This body joins the two halves of a steering wheel lock and carries its pawl and cylinder. Datum: bar axis along x, x = 0 at the nose, z up.

- A 15 mm toothed rod slides through. Its 17.5 mm end stop must land at x = 80.
- The tube's end, 21.54 mm across with an 18 mm bore, is pressed in from x = 134 to 80.
- The pawl, 9.8 × 16 mm, slides along y at x = 69, its tip at y = −6. Its spring ends at y = −30.5. A 12.03 × 4 mm plug closes the far side from y = 9.2.
- The cylinder, 23.95 × 17 mm, stands at x = 69, y = −17.5, face at z = 28. Behind it are a 16 mm clip and a half-round tail, 9.95 mm across, reaching z = 1.5. The tail's flat is 1.1 mm off the axis, and at 0 the tail lies on the +y side of it. It turns clockwise, seen from above; stop its turn at 0 and 150°.
- A 3 × 20 mm dowel crosses the cylinder 10.5 mm off its axis at z = 15.3, turned 20° from y.

Locked load: 2 kN on the pawl along x, with 106 N·m bending the rod. 100,000 a year.

The body has to hold six fits true to one another and take 2 kN from the pawl. At this volume that is a die casting in aluminium A380, with the fits bored afterwards.

The guide is 15.5 mm in bore and 80 mm long. Over that length the 106 N·m becomes a couple of at least 1.3 kN. The socket behind it is 21.5 mm, a 0.04 mm press, and its floor takes both the tube's thrust and the end stop.

The 10 mm pawl bore runs right up to the guide, so less than 2 mm of the pawl's nose stands unsupported. It is bored from the far side, ends blind behind the spring, and has a 12 mm step for the plug.

The outside is a full oval, 47 mm wide at the cylinder, with 2° of draft; the boss on it has 1°. Pockets cored from below thin the heavy places but leave 5 mm under the pawl. The recess for the tail is cast, and what remains of its circle is the lug that stops the turn. The dowel's hole is 2.98 mm, blind, and opens behind the boss.

The part in CadQuery (millimetres):

```python
"""Housing."""

from math import asin, cos, pi, radians, sin, tan
import cadquery as cq

tube_d = 22
tube_from = 80
socket_d = 21.5
guide_d = 15.5
mouth_d, mouth_l = 16, 0.7  # leads the teeth into the guide
housing_l = 134
housing_rows = [(0, -11.5, 11.5, 11.5, 3), (17, -20, 12.5, 12.3, 3.6), (34, -27, 13.1, 13, 4.2), (50, -31.7, 13.4, 13.4, 4.6), (67, -33.8, 13.5, 13.5, 4.8),
                (84, -32, 13.5, 13.5, 4.6), (100, -27, 13.5, 13.5, 4.2), (117, -20.3, 13.4, 13.4, 3.5), (housing_l, -13, 13, 13, 2.8)]
lock_x, lock_y, lock_z, boss_d, boss_blend, draft = 69, -17.5, 28, 29, 9, 2
pockets = [(8.5, [(60, -10), (12, -10), (12, -13.5), (20, -16.8), (36, -23.2), (58.5, -28.3)]),
           (8.5, [(79.5, -13.8), (79.5, -28.5), (100, -22.8), (115, -16.6), (115, -13.8)]),
           (-10, [(55, -9), (55, -26), (83, -26), (83, -9)])]  # height and corners of each roof, cored from below; 5 mm stay under the pawl
pin_d = 3
pin_l = 20
pin_off, pin_past, pin_z, pin_turn = 10.5, 8.5, 15.3, 20  # beside and past the cylinder's axis, and turned to end in the thick blend
bore_d = 10
bore_end = -30.5
recess_z = 1
plug_d = 12
plug_from = 9.2
shell_d = 24
shell_l = 17
core_d = 10
running = 0.05
clip_d = 16
clip_t = 1
tail_from = 21.8
tail_flat = 1.1
key_turn = 150
core_r = (core_d - running) / 2


def round_y(d, start, end):
    """A hole across the bar."""
    return cq.Workplane("ZX", origin=(lock_x, start, 0)).circle(d / 2).extrude(end - start)


def housing_section(x, near, far, high, fullness):
    """A full oval whose halves lean in from the parting."""
    lean, halves = high * tan(radians(draft)), []
    for side in (1, -1):
        points = []
        for k in range(17):
            c, s = cos(k * pi / 16), sin(k * pi / 16)
            out = (abs(c) ** fullness + s**fullness) ** (-1 / fullness)
            points.append(cq.Vector(x, (near + far) / 2 + c * out * ((far - near) / 2 - lean * s * out), side * high * s * out))
        halves.append(cq.Edge.makeSpline(points, parameters=list(range(17))))
    return cq.Wire.assembleEdges(halves)


def tail_sweep(spare):
    """Where the core's tail swings; what is left of the circle is the lug that stops it."""
    flat, hub, rim = tail_flat - spare, core_r / 2 + spare, core_r + 0.3 + spare
    middle = pi / 2 - radians(key_turn) / 2

    def at(r, angle):
        return r * cos(angle), r * sin(angle)

    def first(r):
        return at(r, pi - asin(flat / r))

    def last(r):
        return at(r, asin(flat / r) - radians(key_turn))

    return (
        cq.Workplane()
        .moveTo(*last(rim))
        .threePointArc(at(rim, middle), first(rim))
        .lineTo(*first(hub))
        .threePointArc(at(hub, middle + pi), last(hub))
        .close()
        .val()
    )


def pocket(height, corners):
    roof = cq.Sketch().polygon([*corners, corners[0]]).vertices().fillet(1.1)
    return (
        cq.Workplane(origin=(0, 0, height))
        .placeSketch(roof)
        .extrude(-25, taper=-draft)
        .faces(">Z")
        .edges()
        .fillet(0.8)
    )


def housing_blank():
    """The casting, without its bores."""
    boss = cq.Solid.makeCone(boss_d / 2 + lock_z * tan(radians(draft / 2)), boss_d / 2, lock_z, cq.Vector(lock_x, lock_y, 0))
    # the seam where the boss leaves the top of the bar
    seam = cq.selectors.BoxSelector((lock_x - 20, lock_y - 20, 5), (lock_x + 20, lock_y + 20, 18), boundingbox=True)
    blank = (
        cq.Workplane(obj=cq.Solid.makeLoft([housing_section(*row) for row in housing_rows]))
        .union(cq.Workplane(obj=boss))
        .edges(seam)
        .fillet(boss_blend)
        .edges(">Z")
        .fillet(1)
    )
    for row in pockets:
        blank = blank.cut(pocket(*row))
    clip_floor, lug_top = lock_z - shell_l - clip_t - 0.7, lock_z - tail_from - 0.4
    for r, floor in ((clip_d / 2 + 0.4, clip_floor), (core_r + 0.4, lug_top)):
        blank = blank.cut(
            cq.Workplane(origin=(lock_x, lock_y, floor)).circle(r).extrude(lock_z - shell_l + 1 - floor, taper=-draft)
        )
    sweep = [tail_sweep(spare).moved(cq.Location((lock_x, lock_y, z))) for z, spare in ((recess_z, 0), (lug_top, 0.06))]
    return blank.cut(cq.Workplane(obj=cq.Solid.makeLoft(sweep, True)))


tube = (
    cq.Workplane("XZ")
    .polyline([(0, 0), (0, mouth_d / 2), (mouth_l, guide_d / 2), (tube_from, guide_d / 2), (tube_from, socket_d / 2), (housing_l, socket_d / 2), (housing_l, 0)])
    .close()
    .revolve(360, (0, 0, 0), (1, 0, 0))
)
pin_hole = (
    cq.Workplane("ZX", origin=(-pin_off, -pin_past - 0.5, 0))
    .circle(pin_d / 2 - 0.01)
    .extrude(2 * pin_l)
    .rotate((0, 0, 0), (0, 0, 1), -pin_turn)
    .translate((lock_x, lock_y, pin_z))
)
shell_hole = cq.Workplane(origin=(lock_x, lock_y, lock_z - shell_l)).circle(shell_d / 2).extrude(shell_l)

result = (
    housing_blank()
    .cut(tube)
    .cut(round_y(bore_d, bore_end, tube_d))
    .cut(round_y(plug_d, plug_from, tube_d))
    .cut(pin_hole)
    .cut(shell_hole)
)
```
